- Two slotted optical switches tell a robot's controller that its lift nears either end. This part rides on the carriage and breaks their beams.
- Datum: the lower outer corner of the carriage plate's front face, with the lift at zero. The plate is 12 mm thick. Its front face has two M3 threads, 5 mm inward of the outer edge and 44 and 52 mm up, and beside them a rib that begins 11 mm inward of the edge.
- The switches stand still beside the plate. Their slots open outward, away from the machine, and run vertically. Each is 6 mm wide, centred 20.5 mm behind the front face, and reaches from 17 to 25 mm outward of the plate's edge.
- The beams lie 37 and 359 mm up.
- The lift travels from -10 to +310 mm. The beams must be broken from -3 mm down and from +303 mm up, as far as the ends of travel.
- At the depth of the slots, a fixed cover stands 38 mm outward of the edge.
- No load but its own weight; speed 300 mm/s.
- Quantity: 200 a year.

The slots face away from the carriage, so the blade has to go round the switches and enter from outside. A strip of 1 mm stainless with two bends does this: a foot on the plate's front face, a back 30 mm out, and a blade that returns 12 mm inward. Laser cutting and bending suit such a strip.

The height follows from the beams. They are 322 mm apart and must trip 306 mm apart, so the flag is 322 - 306 = 16 mm high. Its lower edge sits 40 mm up the plate. At either end of travel it has gone 7 mm past the beam and still covers it.

The blade runs in the middle of the slot with 2.5 mm free on each side, and its tip stays 1 mm from the slot's floor. The back passes 4 mm outside the switches. Two M3 screws, 8 mm apart, keep the foot from turning. Its end stays 1 mm from the rib.

The model, in build123d:

```python
"""Lift flag. The origin lies on the plate's front face, 40 mm inward of the datum and 40 mm above it; -x points outward, +y to the front and z up."""

from dataclasses import dataclass
from build123d import *

SEAM_TURN = -39
SPINE_W = 106
SPINE_Y = -104
BLOCK_H = 16
PLATE_W = 80
PLATE_T = 12
PLATE_Y = SPINE_Y + BLOCK_H
PLATE_FACE = PLATE_Y + PLATE_T
SWITCH_Y = -96.5
FLAG_Z = 82
FLAG_W = 16
FLAG_T = 1
LIFT_FLAG_X = (-SPINE_W / 2 - 17, -SPINE_W / 2 - 5, -30)  # its back, the tip of its blade and the end of its foot
BODY = Rot(0, 0, SEAM_TURN)
TO_Y = Rot(-90, 0, 0)
AT_LIFT_FLAG = BODY * Pos(0, PLATE_FACE, FLAG_Z)
SIDES = (-1, 1)
CLEAR = {2: 2.4, 2.5: 2.9, 3: 3.4, 4: 4.5, 5: 5.5, 8: 9}
COUNTERBORE = {2: 4.3, 2.5: 5, 3: 6, 4: 8, 5: 9.5, 8: 15}
BUTTON = "ISO7380"
SUNK = "ISO10642"


@dataclass
class Screws:
    """Like screws of one joint. Each place lies under a head, with the shank along its -z; grip is the length that passes before the thread."""

    name: str
    standard: str
    d: float
    length: float
    grip: float
    places: list


LIFT_FLAG_SCREWS = Screws("Lift flag screw", BUTTON, 3, 6, FLAG_T, [AT_LIFT_FLAG * Pos((LIFT_FLAG_X[2] - PLATE_W / 2) / 2, FLAG_T, FLAG_W / 2 + s * FLAG_W / 4) * TO_Y for s in SIDES])
ON, UNDER, CUT = (Align.CENTER, Align.CENTER, Align.MIN), (Align.CENTER, Align.CENTER, Align.MAX), Mode.SUBTRACT


def seen_from(at, places):
    return [at.inverse() * p for p in places]


def drill(screws, at, sink=0, part=slice(None)):
    """Clearance holes in the piece that stands at `at`: countersunk for sunk heads, counterbored by `sink`."""
    with Locations(*seen_from(at, screws.places[part])):
        Cylinder(CLEAR[screws.d] / 2, screws.length, align=UNDER, mode=CUT)
        if screws.standard == SUNK:
            Cone(screws.d / 2, 1.12 * screws.d, 0.62 * screws.d, align=UNDER, mode=CUT)
        if sink:
            Cylinder(COUNTERBORE[screws.d] / 2, sink, align=ON, mode=CUT)


def oblong(x, y, r=0, mode=Mode.ADD):
    with Locations((sum(x) / 2, sum(y) / 2)):
        size = abs(x[1] - x[0]), abs(y[1] - y[0])
        RectangleRounded(*size, r, mode=mode) if r else Rectangle(*size, mode=mode)


(back, tip, foot), blade = LIFT_FLAG_X, SWITCH_Y - PLATE_FACE
with BuildPart() as p:
    with BuildSketch():
        oblong((back, 0), (blade - FLAG_T / 2, FLAG_T), 2 * FLAG_T)
        oblong((back + FLAG_T, 10), (blade + FLAG_T / 2, 0), FLAG_T, mode=CUT)
        oblong((tip, 10), (2 * blade, blade / 2), mode=CUT)
        oblong((foot, 10), (blade / 2, 10), mode=CUT)
    extrude(amount=FLAG_W)
    drill(LIFT_FLAG_SCREWS, AT_LIFT_FLAG)

result = p.part
```
